- One of four corner legs of a folding dining table; this one also carries a swinging support frame. In view from all sides, it bears the table's ornament, for rooms with pale wooden furniture.
- Datum: leg axis at the floor. "Outward" is towards the nearer leaf. Seen from that leaf, the leg stands at the table's right-hand end.
- Table top: underside at 722 mm.
- Rails, 18 mm thick, end 22 mm from the axis on two adjacent sides. Lengthwise rails are centred 9 mm inward of the axis, crosswise rails 9 mm towards the table's end.
- On each side: a 55 mm high rail centred at 694.5 mm (two 8 x 40 dowels, 32 apart) and a 32 mm one at 120 mm (dowels 14 apart).
- Frame hinges, 50 mm long, on the lengthwise-rail side at 123 and 637 mm. Pin 23.5 mm outward; screws 3.5 x 20, 13 mm inward of the pin, 17 mm above and below centre.
- A 2 mm leaf-hinge plate lies under the top, from outside the leg to 2.6 mm short of the axis.
- Load: 250 N from the top, 200 N on that plate.
- 800 a year, heated rooms.

Four rails, two hinges and a hinge plate all need flat faces, while the rest of the leg is free for ornament. So I start from 44 mm square beech and leave it square at the two joint heights. Between them the lathe cuts five swellings about 42 mm across with 30 mm waists, and below them a flared foot.

The narrowest place is the 27 mm ankle. There 450 N gives 0.8 MPa, so the turning leaves ample strength for the downward load.

The dowel holes are 23.4 mm deep to the drill's tip. Because the rails are offset from the axis, holes from the two sides stay 3.6 mm apart.

A step 20 mm wide and 2 mm deep across the top takes the leaf-hinge plate, so the leg supports the plate close to its pin and the top still lies flat. The frame-hinge pilots are 19.2 mm deep. Their mouths are eased to 5 mm, so that the screw heads bear on the plate alone.

The model, in FreeCAD:

```python
"""Hinge leg."""

import math

import FreeCAD as App
import Part
from FreeCAD import Vector

HEIGHT = 740
PANEL_T = 18  # a stock sheet that takes the hinge screws
UNDER = HEIGHT - PANEL_T
LEG, LEG_X, LEG_Y = 44, 265, 98
EASE = 1.5  # on the long edges of all planed stock
FOOT_D, FOOT_ROUND, ANKLE_Z, ANKLE_ROUND = 44, 5, 37, 40
BEAD_D, BEAD_Z = 42, (60, 185, 594)  # the cup over the foot and the two collars
NECKS = ((13.5, 46), (18, 66), (17, 176), (13.5, 196), (14, 586), (17.5, 601))  # radius and height under and over each bead
NECK_ROUND = 2  # the turning tool's nose
BLOCK_R, LOW_BLOCK, HIGH_BLOCK = 32, (78, 162), 610  # where the turned shoulders run out beyond the corners
SWELLS, SWELL_PITCH, SWELL_MID = 5, 80, 391
WAIST_D, WAIST_L, WAIST_RISE = 30, 32, 2.4
RELIEF_W = 20  # step in the leg's top, on which the leaf hinge's fixed plate rests
RAIL_T = 18
APRON_H = 55
STRETCHER_Z = 120
APRON_Z = UNDER - APRON_H / 2
LONG_SPAN = 2 * LEG_X - LEG
RAIL_OFF = RAIL_T / 2  # one face of each rail lies on the leg's centre line
DOWEL_D = 8
DOWEL_L = 40
DOWEL_BORE, WIDE_PITCH, NARROW_PITCH = DOWEL_L / 2 + 1, 32, 14
GATE_SIDE_GAP = 2
GATE_Y = LEG_Y + GATE_SIDE_GAP + RAIL_T / 2
HINGE_L = 50
PIN_ROOM = 60
LEAF_HINGE_PLATE = 2
GATE_HINGE_KNUCKLE, GATE_HINGE_HOLES = 5.5, ((13, -17), (13, 17))
GATE_HINGE_Z, PIN_PROUD = (123, UNDER - PIN_ROOM - HINGE_L / 2), 3.5
GATE_PIN = Vector((LONG_SPAN - GATE_HINGE_KNUCKLE) / 2, -GATE_Y - RAIL_T / 2 - PIN_PROUD, 0)
PILOT_D = 2.4
PILOT_DEEP = 15
GATE_PILOT_DEEP, GATE_PILOT_MOUTH = 19.2, 5  # the mouth is eased, so that the screw's head bears on the plate alone
DRILL_POINT = 0.3  # length of a 118 degree point, in diameters
LEG_PILOTS = [(GATE_PIN.y + LEG_Y + u, z + v) for z in GATE_HINGE_Z for u, v in GATE_HINGE_HOLES]
LEG_DOWELS = [z + s * pitch / 2 for z, pitch in ((STRETCHER_Z, NARROW_PITCH), (APRON_Z, WIDE_PITCH)) for s in (-1, 1)]
DOWEL_DEEP = DOWEL_BORE + DRILL_POINT * DOWEL_D


def drilled(d, deep=PILOT_DEEP):
    """A blind hole from the origin up +z, deep to the drill's tip."""
    point = DRILL_POINT * d
    bore = Part.makeCylinder(d / 2, deep - point)
    return bore.fuse(Part.makeCone(d / 2, 0, point, Vector(0, 0, deep - point)))


def gate_pilot():
    mouth = Part.makeCone(GATE_PILOT_MOUTH / 2, 0, GATE_PILOT_MOUTH / 2)
    return drilled(PILOT_D, GATE_PILOT_DEEP).fuse(mouth)


def dowel_holes(x, y, heights, inward):
    """A row of dowel holes, one over the other, in an upright face."""
    hole = drilled(DOWEL_D, DOWEL_DEEP)
    hole.Placement = App.Placement(Vector(x, y, 0), App.Rotation(Vector(0, 0, 1), inward))
    return [hole.translated(Vector(0, 0, z)) for z in heights]


def arc_middle(start, along, end):
    """Middle of the arc that leaves start in the direction along and runs to end."""
    chord = end - start
    to_middle = along + chord * (1 / chord.Length)
    return start + to_middle * (chord.Length**2 / (2 * to_middle.dot(chord)))


def round_corner(edges, corner, radius):
    """Round one corner of an outline in the XY plane, given as a list of edges in order."""
    i = next(k for k, e in enumerate(edges) if (e.valueAt(e.LastParameter) - corner).Length < 1e-6)
    before, after = edges[i], edges[i + 1]
    up = Vector(0, 0, 1)

    # step to the centre that lies one radius from both edges
    centre = corner
    for _ in range(20):
        u, v = before.Curve.parameter(centre), after.Curve.parameter(centre)
        p, q = before.Curve.value(u), after.Curve.value(v)
        s, t = before.tangentAt(u), after.tangentAt(v)
        turn = s.cross(t).z
        shift = math.copysign(radius, turn)
        a, b = p + up.cross(s) * shift, q + up.cross(t) * shift
        centre = a + s * ((b - a).cross(t).z / turn)

    to_corner = corner - centre
    middle = centre + to_corner * (radius / to_corner.Length)
    edges[i : i + 2] = [
        before.Curve.toShape(before.FirstParameter, u),
        Part.Arc(p, middle, q).toShape(),
        after.Curve.toShape(v, after.LastParameter),
    ]


def leg_profile():
    """Half section of the turning: x is the radius, y the height."""
    ankle, waist, flank = NECKS[0][0], WAIST_D / 2, WAIST_D / 2 + WAIST_RISE
    heights = [SWELL_MID + (k + 1 - SWELLS / 2) * SWELL_PITCH for k in range(SWELLS - 1)]
    starts = [Vector(flank, z - WAIST_L / 2, 0) for z in heights]
    necks = [Vector(x, y, 0) for x, y in NECKS]
    beads = [Vector(BEAD_D / 2, z, 0) for z in BEAD_Z]
    foot_corner, ankle_corner = Vector(FOOT_D / 2, 0, 0), Vector(ankle, ANKLE_Z, 0)
    lean = 2 * math.atan(2 * WAIST_RISE / WAIST_L)  # of the waist's ends, from upright

    # the lowest swell is drawn downwards, tangent to the waist over it
    low_middle = arc_middle(starts[0], Vector(math.sin(lean), -math.cos(lean), 0), necks[3])

    edges = Part.makePolygon([Vector(0, 0, 0), foot_corner, ankle_corner, necks[0]]).Edges
    edges.append(Part.Arc(necks[0], beads[0], necks[1]).toShape())
    edges += Part.makePolygon(
        [necks[1], Vector(BLOCK_R, LOW_BLOCK[0], 0), Vector(BLOCK_R, LOW_BLOCK[1], 0), necks[2]]
    ).Edges
    edges.append(Part.Arc(necks[2], beads[1], necks[3]).toShape())
    edges.append(Part.Arc(necks[3], low_middle, starts[0]).toShape())
    for z, start, end in zip(heights, starts, starts[1:] + [necks[4]]):
        top = Vector(flank, z + WAIST_L / 2, 0)
        middle = arc_middle(top, Vector(math.sin(lean), math.cos(lean), 0), end)
        edges.append(Part.Arc(start, Vector(waist, z, 0), top).toShape())
        edges.append(Part.Arc(top, middle, end).toShape())
    edges.append(Part.Arc(necks[4], beads[2], necks[5]).toShape())
    edges += Part.makePolygon(
        [
            necks[5],
            Vector(BLOCK_R, HIGH_BLOCK, 0),
            Vector(BLOCK_R, UNDER, 0),
            Vector(0, UNDER, 0),
            Vector(0, 0, 0),
        ]
    ).Edges

    rounds = [(foot_corner, FOOT_ROUND), (ankle_corner, ANKLE_ROUND)] + [(neck, NECK_ROUND) for neck in necks]
    for corner, radius in rounds:
        round_corner(edges, corner, radius)
    return Part.Face(Part.Wire(edges))


def leg(hand):
    """A front leg: hand is 1 for the right one and -1 for the left."""
    turning = leg_profile().revolve(Vector(0, 0, 0), Vector(0, 1, 0), 360)
    turning = turning.rotated(Vector(0, 0, 0), Vector(1, 0, 0), 90)
    relief = Part.makeBox(LEG, RELIEF_W, LEAF_HINGE_PLATE, Vector(-LEG / 2, -LEG / 2, UNDER - LEAF_HINGE_PLATE))
    block = Part.makeBox(LEG, LEG, UNDER, Vector(-LEG / 2, -LEG / 2, 0))
    block = block.makeFillet(EASE, [e for e in block.Edges if e.Length > LEG + 1])
    return (
        block.common(turning)
        .cut(dowel_holes(-hand * LEG / 2, RAIL_OFF, LEG_DOWELS, Vector(hand, 0, 0)))
        .cut(dowel_holes(hand * RAIL_OFF, LEG / 2, LEG_DOWELS, Vector(0, -1, 0)))
        .cut(relief)
    )


pilot = gate_pilot().rotated(Vector(0, 0, 0), Vector(0, 1, 0), 90)
pilots = [pilot.translated(Vector(-LEG / 2, y, z)) for y, z in LEG_PILOTS]

result = leg(1).cut(pilots)
Part.show(result)
```
